Two small vane actuators move a robot's wrist. Design the body that surrounds one rotor; 40 are needed a year.

Sizes are from the rotor's axis. The rotor has a 56 mm hub and one vane, 14 mm thick, that sweeps to 80 mm diameter. Fillets of 5.2 mm join the vane to the hub. It is 25 mm wide and must swing 135° each way, then stop on your part without damage.

A flat iron end plate, 116 mm across, closes each side. Six M6 screws run through the whole stack on a 102 mm circle, at 30° from the top and every 60° from there. Two 6 mm dowels stand on the same circle, 60° either side of the top.

The oil pipes, 4 mm outside, can come only from below, 16 mm left and right of the centre. Below the axis you have 62.5 mm, down to a 4 mm leak-off pipe that runs along the stack under its middle.

Working pressure is 70 bar, and shocks reach 100 bar. The two sides of the vane must stay sealed from each other.

The chamber is not round all the way, so it is milled, from both sides, and the faces are then ground to the 25 mm width. Ductile iron suits the sliding seals and the shocks.

One abutment stands at the bottom, between the two ports. Its flanks are angled so that the vane lands flat at 140°, 5° past the working range. They are relieved at the vane's root and undercut at its tip, so that only the flat faces meet. A slot in the abutment's end holds a 5 mm seal cord against the hub.

The outside is a 116 mm round that runs out to a flat, 62 mm below the axis, for the two M8 pipe ports. Each face has an O-ring groove outside the chamber.

The wall is thinnest beside a screw hole. At 100 bar it carries 10 × 40 × 25 / 272 mm² = 37 MPa in tension.

The part in build123d (millimetres):

```python
"""Wrist stator. One for the roll and one for the neck. z is the rotor's axis, from one face to the other, and +x is up."""

import math
from build123d import *

PITCH = {3: 0.5, 4: 0.7, 5: 0.8, 6: 1, 8: 1.25, 10: 1.5, 12: 1.75, 16: 2, 20: 2.5}
CLEAR = {3: 3.4, 4: 4.5, 5: 5.5, 6: 6.6, 8: 9, 10: 11, 12: 13.5, 16: 17.5, 20: 22}
PORT = {5: (0.8, 5, 8), 8: (1, 8, 10), 12: (1.5, 12, 17), 16: (1.5, 12, 22), 18: (1.5, 12, 24)}    # flat-faced oil ports, from M8 to ISO 9974: pitch, stud, hexagon
GROOVE = {1.5: (2.1, 1.15), 2: (2.7, 1.6), 2.5: (3.3, 2)}                        # cord of a static O-ring: groove width and depth
WRIST_VANE = dict(chamber=80, hub=56, width=25, count=1, vane=7, stop=8, cord=5, corner=3.2, root=5.2, end=140, bevel=3)
CORD_SLOT = 1.3                             # width of a slot in cords; the squeezed cord fills 85% of it
STACK_OD = 116
STACK_CIRCLE = 102
STACK_PORT = (-62, 16)
X, Y, Z = Vector(1, 0, 0), Vector(0, 1, 0), Vector(0, 0, 1)
UP = (Align.CENTER, Align.CENTER, Align.MIN)
CUT = Mode.SUBTRACT
SIDES = (1, -1)


def polar(r, angle, z=0):
    return Vector(r * math.cos(math.radians(angle)), r * math.sin(math.radians(angle)), z)


def ring_of(d, count, z, start=0):
    return [polar(d / 2, start + 360 * k / count, z) for k in range(count)]


def facing(at, way):
    """A place whose z points along way."""
    return Location(Plane(origin=at, z_dir=way))


def closed(runs):
    """A face from runs of (start, middle, end) arcs and single corners, joined by straight lines."""
    with BuildSketch() as face:
        with BuildLine():
            for run, after in zip(runs, runs[1:] + runs[:1]):
                if len(run) == 3:
                    ThreePointArc(*run)
                if (run[-1] - after[0]).length > 1e-4:
                    Line(run[-1], after[0])
        make_face()
    return face.sketch


def belt(*wheels):
    """The outline of a belt, anticlockwise round circles (u, v, radius); radius 0 is a corner, a negative one is hollow."""
    normals, runs = [], []
    for (u, v, r), (p, q, s) in zip(wheels, wheels[1:] + wheels[:1]):
        normals.append(math.degrees(math.atan2(q - v, p - u) - math.acos((r - s) / math.hypot(p - u, q - v))))
    for k, (u, v, r) in enumerate(wheels):
        a, sweep = normals[k - 1], (normals[k] - normals[k - 1]) % 360 - (360 if r < 0 else 0)
        runs.append([Vector(u, v) + polar(r, a + sweep * t) for t in ((0, 0.5, 1) if r else (0,))])
    return closed(runs)


def slab(sketch, axis, start, end, mode=Mode.ADD):
    """Extrudes a sketch between two stations: drawn in (y, z) along X, (x, z) along Y, (x, y) along Z."""
    plane, way = {"X": (Plane.YZ, X), "Y": (Plane.XZ, Y), "Z": (Plane.XY, Z)}[axis]
    extrude(Pos(way * start) * plane.location * sketch, amount=end - start, dir=way, mode=mode)


def turned(*profile, axis="Z", mode=Mode.ADD):
    """Revolves a closed profile of (diameter, station) or (diameter, station, chamfer)."""
    points, corners = [Vector(p[0] / 2, p[1]) for p in profile], []
    for k, p in enumerate(points):
        cut = profile[k][2] if len(profile[k]) == 3 else 0
        corners += [p + (q - p).normalized() * cut for q in (points[k - 1], points[(k + 1) % len(points)])] if cut else [p]
    spun(closed([[p] for p in corners]), axis, mode)


def spun(sketch, axis="Z", mode=Mode.ADD):
    """Revolves a sketch drawn in (radius, station)."""
    plane = Plane.XZ if axis == "Z" else Plane(origin=(0, 0, 0), x_dir=Y, z_dir=-Z)
    revolve(plane.location * sketch, Axis.Z if axis == "Z" else Axis.X, mode=mode)


def drill(points, way, d, depth, mode=CUT):
    with Locations(*[facing(p, way) for p in points]):
        Cylinder(d / 2, depth, align=UP, mode=mode)


def ream(points, way, d, depth):
    """A hole to H7."""
    drill(points, way, d, depth)


def tap_drill(d, pitch):
    return round(d - pitch + 0.01, 1)


def tap(points, way, d, depth, pitch=None):
    """A blind thread, with the tap drill running on below it."""
    pitch = pitch or PITCH[d]
    drill(points, way, d, depth)
    drill(points, way, tap_drill(d, pitch), depth + 2.5 * pitch)


def port_thread(stud, pitch):
    """The thread runs one and a half pitches past the stud."""
    return math.ceil(2 * stud + 3 * pitch) / 2


def port(points, way, size, d, depth):
    """A threaded oil port that runs on as a drilling."""
    pitch, stud, _ = PORT[size]
    tap(points, way, size, port_thread(stud, pitch), pitch)
    drill(points, way, d, depth)


def ring_groove(z, way, bore, cord):
    """The groove of a face O-ring about the z axis."""
    (width, depth), mean = GROOVE[cord], bore + cord
    turned((mean - width, z), (mean + width, z), (mean + width, z + way * depth), (mean - width, z + way * depth), mode=CUT)


def cord_at(v, tip, way):
    """Radius of a seal cord's centre in a vane (way -1) or an abutment (way 1); it is squeezed by a seventh."""
    return tip / 2 + way * v["cord"] * (0.5 - 1 / 7)


def landing_angles(v):
    """From an abutment's middle to the middle of the vane that has landed on it, and to the corner of that vane's tip."""
    middle = 180 / v["count"] - v["end"]
    return middle, middle - math.degrees(math.asin(2 * v["vane"] / v["chamber"]))


def landing_outline(v, turns):
    """Abutments whose flanks the vanes land flat on. Each flank is bevelled clear of the vane's root, and undercut clear of its tip."""
    r, hub, c, pitch, (middle, turn) = v["chamber"] / 2, v["hub"] / 2, v["corner"], 360 / v["count"], landing_angles(v)
    along, foot = polar(1, middle), polar(v["vane"], middle - 90)
    centre, tip = polar(r - c, turn), Vector(math.sqrt(hub ** 2 - v["stop"] ** 2), v["stop"])
    last = (centre - foot).dot(along) - math.sqrt(c ** 2 - (centre - foot).cross(along).length ** 2)
    flank = [[foot + along * (hub + v["bevel"])], [foot + along * last, centre + polar(c, turn - 90), polar(r, turn)]]
    other = [[Vector(p.X, -p.Y).rotate(Axis.Z, pitch) for p in run[::-1]] for run in flank[::-1]]
    room = [[Vector(tip.X, -tip.Y), X * hub, tip], *flank, [polar(r, a) for a in (turn, pitch / 2, pitch - turn)], *other]
    return closed([[p.rotate(Axis.Z, a) for p in run] for a in turns for run in room])


def chamber_section(v):
    """The room of the rotor; the abutments stand on -x, or on both sides, each with a slot for a seal cord."""
    turns = [180 + 360 * k / v["count"] for k in range(v["count"])]
    with BuildSketch() as section:
        add(landing_outline(v, turns))
        with Locations(*[Pos(polar(cord_at(v, v["hub"], 1) - v["cord"], a)) * Rot(0, 0, a) for a in turns]):
            SlotOverall(3 * v["cord"], CORD_SLOT * v["cord"])
    return section.sketch


STACK_BOLTS, STACK_DOWELS = ring_of(STACK_CIRCLE, 6, 0, 30), [polar(STACK_CIRCLE / 2, s * 60) for s in SIDES]


def on_z(z, points):
    return [Vector(*tuple(p)[:2], z) for p in points]


def stack_holes(low, high):
    """The dowels' holes are reamed through the clamped stack, whose bores stand on one mandrel."""
    drill(on_z(low, STACK_BOLTS), Z, CLEAR[6], high - low)
    ream(on_z(low, STACK_DOWELS), Z, 6, high - low)


width, (foot, y) = WRIST_VANE["width"], STACK_PORT
with BuildPart() as stator:
    slab(belt((0, 0, STACK_OD / 2), (foot + 4, y + 8, 4), (foot + 4, -y - 8, 4)), "Z", 0, width)
    slab(chamber_section(WRIST_VANE), "Z", 0, width, CUT)
    ring_groove(0, 1, 85, 2.5)
    ring_groove(width, -1, 85, 2.5)
    stack_holes(0, width)
    port([(foot, s * y, width / 2) for s in SIDES], X, 8, 4, 29)

result = stator.part
```
